This gear passes a servo's drive to the output wheel, free on a fixed 1.5 mm steel pin at up to 170 rpm. Taking the top of the gear beneath it as zero, a 10-tooth PBT pinion (module 0.4, +0.3 shift) 9 mm to one side drives it with 24 N between 4.05 and 6.85, and 11.4 mm to the other side it turns a 41-tooth wheel (module 0.4, −0.2 shift) that lies between 0.05 and 4.05 and takes 46 N at stall. A fixed socket, 3.6 mm across, comes down round the pin to 6.25, and the output's 7 mm hub rises beside the gear above its wheel; the teeth are 20°, greased, and 200,000 gears are needed each year.

With 46 N on the lower teeth, this is one of the two hardest-worked gears, so it is injection moulded in nylon with 30% glass.

The centre distances give 35 teeth on the wheel and 16 on the pinion. The pinion stands 4.4 mm high, which covers the output wheel's full 4 mm face and lifts the gear's own wheel 0.4 mm clear of it. The load per face and module is 46 / (4 × 0.4) = 29 MPa. Sixteen teeth leave 2 mm of solid material between root and bore.

The fixed socket reaches below the top of the wheel, so I sink the wheel's middle to a 1.3 mm web, 10.6 mm across. A low hub, 0.35 mm above the web, meets the socket with a little end play. The sinking also keeps the section nearer to that of the teeth, which helps them shrink evenly.

The bore runs the full 6.05 mm to the hub and is reamed to 1.52 mm, so the gear tilts very little on its pin.

The model, in CadQuery:

```python
"""Third gear. Heights count from its underside, 0.05 mm above the brief's zero. The hub ends low in the wheel's hollow, which takes the fixed socket."""

from math import acos, cos, pi, radians, sin, tan
import cadquery as cq

LEAD_IN, ROOT_R = 0.3, 0.4  # mouths of holes, and inside corners
RUN_PLAY = 0.02
STAGE_3 = 0.4, 10, 35, 0.3, 0.1
STAGE_4 = 0.4, 16, 41, 0.2, 0.07  # the play of the output's journal lets this mesh open further
PRESSURE_ANGLE = 20
PINION_ROOT, WHEEL_ROOT = 0.3, 0.55  # height of the round root, in modules
PIN_D = 1.5
GEAR_BORE = PIN_D + RUN_PLAY
THRUST_D = 2.8
THIRD_FACE = 2.4
OUTPUT_FACE = 4
WHEEL_GAP = 0.4
THIRD_WEB = 1.3
THIRD_HUB = 0.35
THIRD_RIM_D = 10.6
THIRD_PINION_FACE = OUTPUT_FACE + WHEEL_GAP
THIRD_H = THIRD_PINION_FACE + THIRD_WEB + THIRD_HUB


def polar(r, angle):
    return r * cos(angle), r * sin(angle)


def turned(*points):
    """Revolves (radius, z) points about the upright axis."""
    return cq.Workplane("XZ").polyline(points).close().revolve(360, (0, 0), (0, 1))


def teeth(module, count, shift, backlash, root, first, z):
    """An involute spur gear's outline, with a tooth at the angle first."""
    alpha, pitch_r = radians(PRESSURE_ANGLE), module * count / 2
    base_r, tip_r, root_r = pitch_r * cos(alpha), pitch_r + module * (1 + shift), pitch_r - module * (1.25 - shift)
    at_base = (pi / 2 + 2 * shift * tan(alpha) - backlash) / count + tan(alpha) - alpha
    form_r = root_r + root * module  # the root is round below this
    start_r = max(base_r, form_r)
    radii = [start_r + (tip_r - start_r) * (k / 4) ** 1.5 for k in range(5)]
    flank = [(r, at_base - tan(acos(base_r / r)) + acos(base_r / r)) for r in radii]
    step, foot = 2 * pi / count, flank[0][1]
    outline = cq.Workplane("XY", origin=(0, 0, z)).moveTo(*polar(form_r, radians(first) - foot))
    for k in range(count):
        middle = radians(first) + k * step
        rising = [polar(r, middle - half) for r, half in flank]
        falling = [polar(r, middle + half) for r, half in reversed(flank)]
        if form_r < base_r:
            outline = outline.lineTo(*rising[0])
        outline = (
            outline.spline(rising[1:], includeCurrent=True)
            .threePointArc(polar(tip_r, middle), falling[0])
            .spline(falling[1:], includeCurrent=True)
        )
        if form_r < base_r:
            outline = outline.lineTo(*polar(form_r, middle + foot))
        outline = outline.threePointArc(polar(root_r, middle + step / 2), polar(form_r, middle + step - foot))
    return outline.close()


def pinion(stage, toward, z):
    """The stage's pinion, with a tooth toward its wheel."""
    module, count, _, shift, _ = stage
    return teeth(module, count, shift, 0, PINION_ROOT, toward, z)


def wheel(stage, toward, z):
    """The stage's wheel, with a gap toward its pinion."""
    module, _, count, shift, backlash = stage
    return teeth(module, count, -shift, backlash, WHEEL_ROOT, toward + 180 / count, z)


rim_top, web_top = THIRD_PINION_FACE + THIRD_FACE, THIRD_PINION_FACE + THIRD_WEB

hollow = (
    turned((0, web_top), (THIRD_RIM_D / 2 - 0.2, web_top), (THIRD_RIM_D / 2, rim_top), (0, rim_top))
    .faces("<Z")
    .edges()
    .fillet(ROOT_R)
)
hub = turned((0, web_top), (THRUST_D / 2 + ROOT_R, web_top), (THRUST_D / 2, THIRD_H), (0, THIRD_H))
bore = turned(
    (0, 0), (GEAR_BORE / 2 + LEAD_IN / 2, 0), (GEAR_BORE / 2, LEAD_IN), (GEAR_BORE / 2, THIRD_H), (0, THIRD_H)
)

result = (
    pinion(STAGE_4, 0, 0)
    .extrude(THIRD_PINION_FACE)
    .union(wheel(STAGE_3, 180, THIRD_PINION_FACE).extrude(THIRD_FACE))
    .cut(hollow)
    .union(hub)
    .cut(bore)
)
```
